Two polycarbonate half shells meet along the belly of a drone's rear fuselage with a gap of about 0.2 mm. Something inside must join them across that gap.

Requirements (x aft from the nose, in mm):
- Bridge the seam from the frame at x 864 to the tail joint at x 1220, and stay clear of the joint's face.
- Follow the belly's inside: z 142 at x 890, 164 at x 1060, 195 at x 1220, with half widths of 131, 115 and 96.
- Pass the frames at x 864, 1000 and 1214, which may be notched up to 40 wide and 2 deep.
- Let cooling air in through a 20 mm hole at x 1026.
- Pass two M3 screws on the seam, 19 and 33 ahead of the tail joint along the skin.
- Work from -20 to 45 °C; 120 a year.

The joint is a bonded lap, so the piece is a thin band that lies flat against both shells. It is polycarbonate, like them, so that all three grow and shrink together between -20 and 45 °C. The belly curves both along and across, and a flat strip would spring away from the glue; I vacuum-form it to the inside shape, set in by 0.2 mm for glue.

It is 30 mm wide, which laps each shell by about 15 mm, and 1 mm thick, so the frames need only shallow notches. It ends at x = 1,219, 1 mm short of the joint's face. The 20 mm air hole and two 3.4 mm screw holes are drilled in a jig.

The model, in FreeCAD:

```python
"""Rear keel strip."""

import math
import FreeCAD as App
import Part
from FreeCAD import Vector

HULL_WALL = 1.5  # fuselage, tail cone, hatch and cabin, as formed
BOND = 0.15
STRIP_W = 30
STRIP_T = 1
STRIP_GLUE = 0.2
SEAM = 1  # gap round hatch and cabin, and at the tail joint
NOSE_Z = 204
PITOT_D = 10
COLLAR_R = PITOT_D / 2 + BOND
HULL_ROWS = [
    *((x, COLLAR_R, NOSE_Z - COLLAR_R, NOSE_Z + COLLAR_R, 2, 2) for x in (0, 6)), (10, 9, 195, 213, 2, 2), (15, 19, 186, 226, 2, 2), (28, 35, 173, 248, 2, 2), (65, 60, 157, 286, 2.1, 2.2),
    (125, 85, 144, 323, 2.1, 2.3), (200, 105, 137, 351, 2.2, 2.4), (300, 123, 133, 374, 2.2, 2.4), (420, 134, 131, 387, 2.2, 2.4),
    (560, 138, 131, 393, 2.2, 2.4), (720, 138, 132, 394, 2.2, 2.4), (890, 131, 142, 392, 2.2, 2.4), (1060, 115, 164, 387, 2.2, 2.3),
    (1220, 96, 195, 380, 2.2, 2.2), (1440, 67, 245, 368, 2.1, 2.1), (1600, 47, 267, 355, 2, 2), (1690, 37, 273, 347, 2, 2),
    (1735, 34, 275, 343, 2, 2), (1790, 34, 275, 343, 2, 2)]
JOINT_X = 1220
PUSHER_Z = 309
REAR_FRAME_X = 864
LATCH_ANGLE = 270
PAD_HIGH = 6.5
TOGGLE_PIVOT = -11
TOGGLE_HOLES = (-8, -22)
SCOOP_HOLE_X = 1026
SCOOP_HOLE = 20


def sin(degrees):
    return math.sin(math.radians(degrees))


def cos(degrees):
    return math.cos(math.radians(degrees))


def rod(d, start, way, length):
    """A cylinder from start along way."""
    return Part.makeCylinder(d / 2, length, start, way)


def spline(points):
    """A closed curve through points at even parameters, so that like sections loft without twist."""
    curve = Part.BSplineCurve()
    curve.interpolate(Points=points, PeriodicFlag=True, Parameters=[float(k) for k in range(len(points) + 1)])
    return curve.toShape()


class Hull:
    """A smooth body along x through rows (x, half width, bottom, top, fullness above, fullness below)."""
    ROUND = 32  # points round a section

    def __init__(self, rows):
        self.rows = rows
        steps = [math.hypot(b[0] - a[0], b[1] - a[1]) for a, b in zip(rows, rows[1:])]
        self.run = [0]
        for step in steps:
            self.run.append(self.run[-1] + step)
        rates = [[(v - u) / h for u, v in zip(a, b)] for a, b, h in zip(rows, rows[1:], steps)]
        inner = [[math.copysign(min(abs((p * k + q * h) / (h + k)), 3 * abs(p), 3 * abs(q)), p) if p * q > 0 else 0 for p, q in zip(a, b)]
                 for a, b, h, k in zip(rates, rates[1:], steps, steps[1:])]
        self.slopes = [rates[0], *inner, rates[-1]]

    def row(self, s):
        k = min(max(sum(v <= s for v in self.run) - 1, 0), len(self.rows) - 2)
        h = self.run[k + 1] - self.run[k]
        t = (s - self.run[k]) / h
        return [(1 + 2 * t) * (1 - t) ** 2 * a + t * (1 - t) ** 2 * h * p + t * t * (3 - 2 * t) * b + t * t * (t - 1) * h * q
                for a, b, p, q in zip(self.rows[k], self.rows[k + 1], self.slopes[k], self.slopes[k + 1])]

    def station(self, x):
        """How far along the outline x lies."""
        low, high = 0, self.run[-1]
        while high - low > 1e-6:
            low, high = ((low + high) / 2, high) if self.row((low + high) / 2)[0] < x else (low, (low + high) / 2)
        return low

    def point(self, s, angle):
        x, half, z0, z1, above, below = self.row(s)
        mid = (z0 + z1) / 2
        n, high = (above, z1 - mid) if sin(angle) > 0 else (below, mid - z0)
        r = (abs(cos(angle)) ** n + abs(sin(angle)) ** n) ** (-1 / n)
        return Vector(x, half * r * cos(angle), mid + high * r * sin(angle))

    def along(self, s, angle):
        return (self.point(s + 0.1, angle) - self.point(s - 0.1, angle)).normalize()

    def normal(self, s, angle):
        return (self.point(s, angle + 0.1) - self.point(s, angle - 0.1)).cross(self.along(s, angle)).normalize()

    def ring(self, s, out=0.0):
        angles = [360 * k / self.ROUND for k in range(self.ROUND)]
        return [self.point(s, a) + self.normal(s, a) * out for a in angles]

    def floor(self, x):
        """The height of the keel line."""
        return self.row(self.station(x))[2]

    def rings(self, out, x0, x1):
        """Sections from x0 to x1, grown by out; two lie between two rows."""
        marks = [self.station(x0), *(s for s, r in zip(self.run, self.rows) if x0 < r[0] < x1), self.station(x1)]
        rings = [self.ring(s, out) for s in [a + (b - a) * k / 3 for a, b in zip(marks, marks[1:]) for k in range(3)] + marks[-1:]]
        for k in (0, -1):  # flat ends
            x = sum(q.x for q in rings[k]) / self.ROUND
            rings[k] = [Vector(x, p.y, p.z) for p in rings[k]]
        return rings

    def solid(self, out, x0, x1):
        return Part.makeLoft([Part.Wire([spline(r)]) for r in self.rings(out, x0, x1)], True, False, False, 8)


HULL = Hull(HULL_ROWS)
BODY_ENDS = (HULL_ROWS[0][0], JOINT_X + 12)


def body(out):
    return HULL.solid(out, *BODY_ENDS)


def hook_holes(angle, places, d):
    """Screw holes under a toggle hook's pads, at the tail joint."""
    s = HULL.station(JOINT_X)
    out = HULL.normal(s, angle)
    top = HULL.point(s, angle) + out * (HULL_WALL + PAD_HIGH)
    return [rod(d, top + HULL.along(s, angle) * x + out * (1.5 - PAD_HIGH), out * -1, 6) for x in places]


def keel_hole(x, d):
    return rod(d, Vector(x, 0, HULL.floor(x) - 5), Vector(0, 0, 1), 14)


TOGGLE_SCREWS = [TOGGLE_PIVOT + x for x in TOGGLE_HOLES]
holes = [keel_hole(SCOOP_HOLE_X, SCOOP_HOLE), *hook_holes(LATCH_ANGLE, TOGGLE_SCREWS, 3.4)]

block = Part.makeBox(JOINT_X - SEAM - REAR_FRAME_X, STRIP_W, PUSHER_Z, Vector(REAR_FRAME_X, -STRIP_W / 2, 0))
band = body(-STRIP_GLUE).common(block).cut(body(-STRIP_GLUE - STRIP_T))
for hole in holes:
    band = band.cut(hole)

result = band
Part.show(result)
```
